- The part carries a lens under a microplate and leads the light that passes a well down to a detector. Spilled liquid must not get past it.
- Datum: the detector's flat top, 40 mm in diameter, with a 16 mm window on the optical axis. Two M3 threads, 8 mm deep, lie 32 mm apart, centred on the axis.
- Lens: plano-convex fused silica, 20 mm in diameter, 6.3 mm thick, radius 13.8 mm, focal length 30 mm.
- The beam widens downward by 1 mm in 3. At 29 mm above the datum it is at most 13 mm wide.
- A drip pan surrounds the detector. The kerb round its centre hole has an outside diameter of 47 mm, and its top is 2 mm below the datum.
- Moving parts pass 30 mm above the datum, and 29 mm to one side of the axis.
- Users clean the lens from above with a swab and 70% ethanol.
- Dark chamber, up to 40 °C. Yearly quantity 600.

Because this lens lies under the samples, it must also serve as a sealed window. It is bonded in with its flat side up and flush with the rim, so no pocket holds liquid and a swab reaches all of it.

The lens's curved side rests on the edge of an 18 mm bore, which centres it. The recess is 20.25 mm wide, leaving 0.12 mm all round for adhesive, and 2.96 mm deep, the depth that brings the flat side level with the rim.

The beam spreads on its way down, so the lens stands high: 28 mm above the detector, 2 mm below the moving parts. At the bore's edge the beam is 14.3 mm wide.

A skirt of 52 mm at the foot overhangs the pan's kerb by 2.5 mm all round, so drips fall into the pan. It still clears the moving parts beside it by 3 mm. Two M3 screws through it hold the piece to the detector. Under dry heads, liquid on the skirt would seep through their 3.4 mm holes and reach the detector. So both heads are bedded in silicone sealant when the piece is fitted, and afresh whenever it has been off. The sealant is a neutral-cure one, which gives off no acid to attack the aluminium.

It is turned from aluminium 6061 and anodised black against stray light.

CAD program (FreeCAD, mm):

```python
"""Condenser. Its lens is bonded in flush, flat face up: a sealed window that a swab wipes from above."""

import FreeCAD as App
import Part
from FreeCAD import Vector
from math import sqrt

BARREL_FLANGE = 3
CONDENSER_LENS = (20, 6.3, 13.8)
CONDENSER_D = 24
CONDENSER_BORE = 18
CONDENSER_SKIRT = 52
CONDENSER_HEIGHT = 28


def round_bar(d, z0, z1, x=0):
    return Part.makeCylinder(d / 2, z1 - z0, Vector(x, 0, z0))


def seat_depth(lens, opening):
    """From a lens's flat face to where its curved face lies on the edge of that opening."""
    _, thick, radius = lens
    return thick - radius + sqrt(radius ** 2 - opening ** 2 / 4)


CONDENSER_SEAT = round(seat_depth(CONDENSER_LENS, CONDENSER_BORE), 2)

condenser = round_bar(CONDENSER_SKIRT, 0, BARREL_FLANGE)
condenser = condenser.fuse(round_bar(CONDENSER_D, BARREL_FLANGE, CONDENSER_HEIGHT)).removeSplitter()
condenser = condenser.cut(round_bar(CONDENSER_BORE, 0, CONDENSER_HEIGHT))
condenser = condenser.cut(round_bar(CONDENSER_LENS[0] + 0.25, CONDENSER_HEIGHT - CONDENSER_SEAT, CONDENSER_HEIGHT))
for x in (-16, 16):  # the screws' heads are bedded in sealant
    condenser = condenser.cut(round_bar(3.4, 0, BARREL_FLANGE, x))

result = condenser.removeSplitter()
Part.show(result)
```
